Between a robot's wrist joint and the tube that carries its tool, one part must make a rigid, concentric connection. On the joint's side is a flat neck of Ø60 with a Ø36 bore and six M5 threads on Ø50. On the other side comes an aluminium tube of Ø90 whose end is bored to Ø85 and starts 6.5 mm from the neck's face; it is bonded and held by four M4 screws, 12 mm from its end. A nylon cap round the neck is also bonded to this part, on a flat floor of Ø135 level with the neck's face. The joint can put 107 N·m through the connection, and plugging adds 140 N along it. Yearly need: 50.

All the interfaces share one axis, so this is a turned piece of 6061 with a flange and a spigot.

A Ø35.95 pilot, 3 mm long, centres it in the neck. Six M5 screws pull it down. At 107 N·m the worst one carries 4 x 107 / (6 x 0.05) = 1.4 kN, which its preload covers. Their heads lie inside the spigot, whose bore is Ø70, so they are tightened before the tube goes on.

The flange is 6.5 mm thick and Ø132. That fills the cap's floor and gives the glue a wide ring.

The spigot is Ø84.8 and 24 mm long, with 0.1 mm all round for adhesive. Its wall of 7.4 mm gives the four radial M4 screws enough thread. They hold the tube while the glue sets and back it up afterwards. A Ø26 hole runs through the middle.

The model, in CadQuery:

```python
"""Mount plate."""

import cadquery as cq

CLEARANCE = {3: 3.4, 4: 4.5, 5: 5.5, 6: 6.6, 8: 9.0, 10: 11.0}
PILOT_PLAY = 0.05
TUBE_GAP = 0.2
LEAD_IN = 0.5
PILOT_L = 3
TUBE_D, TUBE_WALL = 90, 3  # the tube's outside and wall
TUBE_SKIM = 1  # the tube's end is bored out so much, on the diameter, for the spigot
TUBE_SCREW = 12
SPIGOT_WALL = 7
WRIST_PILOT = 36
WRIST_NECK_PCD = 50
MOUNT_D = 132
MOUNT_T = 6.5
MOUNT_SPIGOT = 24


def tube_seat(d, wall):
    return d - 2 * wall + TUBE_SKIM


def make_mount_plate():
    """Joins the tube rigidly to the wrist joint's neck; z = 0 on the neck's face, the tube toward +z"""
    pilot, spigot = WRIST_PILOT - PILOT_PLAY, tube_seat(TUBE_D, TUBE_WALL) - TUBE_GAP
    bore = TUBE_D - 2 * TUBE_WALL - 2 * SPIGOT_WALL
    top = cq.Workplane("XY", origin=(0, 0, MOUNT_T))

    flange = cq.Workplane("XY").circle(MOUNT_D / 2).extrude(MOUNT_T).edges("%CIRCLE").chamfer(LEAD_IN)
    neck_pilot = cq.Workplane("XY").circle(pilot / 2).extrude(-PILOT_L).faces("<Z").edges().chamfer(LEAD_IN)
    tube_spigot = (
        top.circle(spigot / 2).circle(bore / 2).extrude(MOUNT_SPIGOT)
        .faces(">Z").edges(cq.selectors.RadiusNthSelector(1)).chamfer(1)
        .faces(">Z").edges(cq.selectors.RadiusNthSelector(0)).chamfer(LEAD_IN)
    )

    plate = (
        flange.union(neck_pilot).union(tube_spigot)
        .copyWorkplane(top).hole(26)
        .edges(cq.selectors.RadiusNthSelector(0)).chamfer(0.3)
        .copyWorkplane(top).polarArray(WRIST_NECK_PCD / 2, 30, 360, 6).hole(CLEARANCE[5])
    )
    for plane in ("XZ", "YZ"):
        screws = cq.Workplane(plane, origin=(0, 0, MOUNT_T + TUBE_SCREW)).circle(4 / 2).extrude(MOUNT_D / 2, both=True)
        plate = plate.cut(screws)
    return plate


result = make_mount_plate()
```
